Two of these plates, one on each side of a robot's hip drive, carry the upper body: 180 N of weight, and up to 229 N m about the hip axis, shared between them. From the hip axis, with angles counted from upright toward the front, each is pinched between housing rings of 108 mm with a 90 mm spigot, twelve stainless M4 screws on a 99 mm circle (first at 15°; only ten of them on the idle side) and a 4 mm dowel on that circle at 90°. A 12 mm thick waist block lies against the inner face with its top 94 mm up; it has M5 threads 88 mm up, at 0 and ±29 mm, and 4 mm dowels at ±15 mm. A cover's M3 screw comes in from the rear at height 62, with its boss ending 40 mm behind the axis. The covers leave a radius of 56 mm and a height of 94.5 mm. We need 120 a year, for indoor use.

The plate joins a round housing to a straight block, so its outline is a 108 mm disc running into an 80 mm wide tongue that ends flush with the block's top at 94 mm. It is laser-cut from 6061-T6, 8 mm thick.

Both faces lie in the drive's clamped stack, so they are machined parallel. The 90 mm bore and the holes round it are made in one clamping, and the bore has a 0.5 mm lead-in on both sides. Even the idle side's ten stainless M4 screws, at about 3 kN each, hold 10 × 3,000 × 0.15 × 0.0495 = 223 N m by friction, well above one plate's half of the 229.

A 44 x 18 mm slot crosses the tongue at height 68. It leaves 18 mm of metal on each side, and in the section through the cover's screw hole half the peak torque gives about 19 MPa. Dowels place the block, and three M5 screws clamp it. At about 6.5 kN each (class 8.8), the outer two hold 2 × 6,500 × 0.15 × 0.029 = 57 N m by friction, only half of one plate's 114.5. The dowels carry the other 58 N m over their 30 mm, 1.9 kN each, which puts about 150 MPa of shear in them and under 70 MPa on the walls of their holes, so they must be solid steel pins and can't be left out. The rear edge is tapped M3 for the cover.

The part in CadQuery (millimetres):

```python
"""Pelvis plate, lying flat: the hip axis is Z, x points up and y toward the front."""

import cadquery as cq

LEAD = 0.5
DOWEL_FIT = 0.02
PITCH = {3: 0.5, 4: 0.7, 5: 0.8, 6: 1, 8: 1.25}
CORE = {3: 2.5, 4: 3.3, 5: 4.2, 6: 5, 8: 6.8}
CLEAR = {3: 3.4, 4: 4.5, 5: 5.5, 6: 6.6, 8: 9}
THREAD_DEPTH = {3: 7, 4: 9.5, 5: 11.5, 6: 13.5, 8: 18}
DRUM_D = 108
LINK_T = 8
REGISTER_D = 90
DRUM_BOLTS, DRUM_DOWEL = (99, 12, 15), (99, 1, 90)  # circle, count, first angle
WAIST_Z, WAIST_BLOCK_T, PELVIS_PLATE_HALF, WAIST_SCREWS, FRAME_DOWELS = 94, 12, 40, (-29, 0, 29), (-15, 15)
PELVIS_FIX_Z = 62


def bolt_circle(plate, pattern, d):
    """Through holes of diameter d on a circle about the hip axis."""
    circle, count, first = pattern
    return (
        plate.faces(">Z").workplane(origin=(0, 0, 0))
        .polarArray(circle / 2, first, 360, count)
        .hole(d)
    )


def tap(plate, point, m):
    """A blind tapped hole going toward +y, with the core drilled ahead of the thread."""
    face = cq.Workplane("ZX", origin=point)
    thread = face.circle(m / 2).extrude(THREAD_DEPTH[m])
    core = face.circle(CORE[m] / 2).extrude(THREAD_DEPTH[m] + 3 * PITCH[m])
    return plate.cut(thread).cut(core)


WAIST_SCREW_Z = WAIST_Z - WAIST_BLOCK_T / 2

plate = (
    cq.Workplane("XY")
    .circle(DRUM_D / 2)
    .extrude(LINK_T)
    .union(
        cq.Workplane("XY").box(WAIST_Z, 2 * PELVIS_PLATE_HALF, LINK_T, centered=(False, True, False))
    )
)

# A pilot bore with a lead-in on both faces.
plate = (
    plate.faces(">Z").workplane(origin=(0, 0, 0))
    .hole(REGISTER_D)
    .edges(cq.selectors.RadiusNthSelector(0))
    .chamfer(LEAD)
)

plate = plate.cut(
    cq.Workplane("XY").center(PELVIS_FIX_Z + 6, 0).slot2D(44, 18, 90).extrude(LINK_T)
)

plate = bolt_circle(plate, DRUM_DOWEL, 4 + DOWEL_FIT)
plate = bolt_circle(plate, DRUM_BOLTS, CLEAR[4])

plate = (
    plate.faces(">Z").workplane(origin=(0, 0, 0))
    .pushPoints([(WAIST_SCREW_Z, y) for y in WAIST_SCREWS])
    .hole(CLEAR[5])
    .faces(">Z").workplane(origin=(0, 0, 0))
    .pushPoints([(WAIST_SCREW_Z, y) for y in FRAME_DOWELS])
    .hole(4 + DOWEL_FIT)
)

result = tap(plate, (PELVIS_FIX_Z, -PELVIS_PLATE_HALF, LINK_T / 2), 3)
```
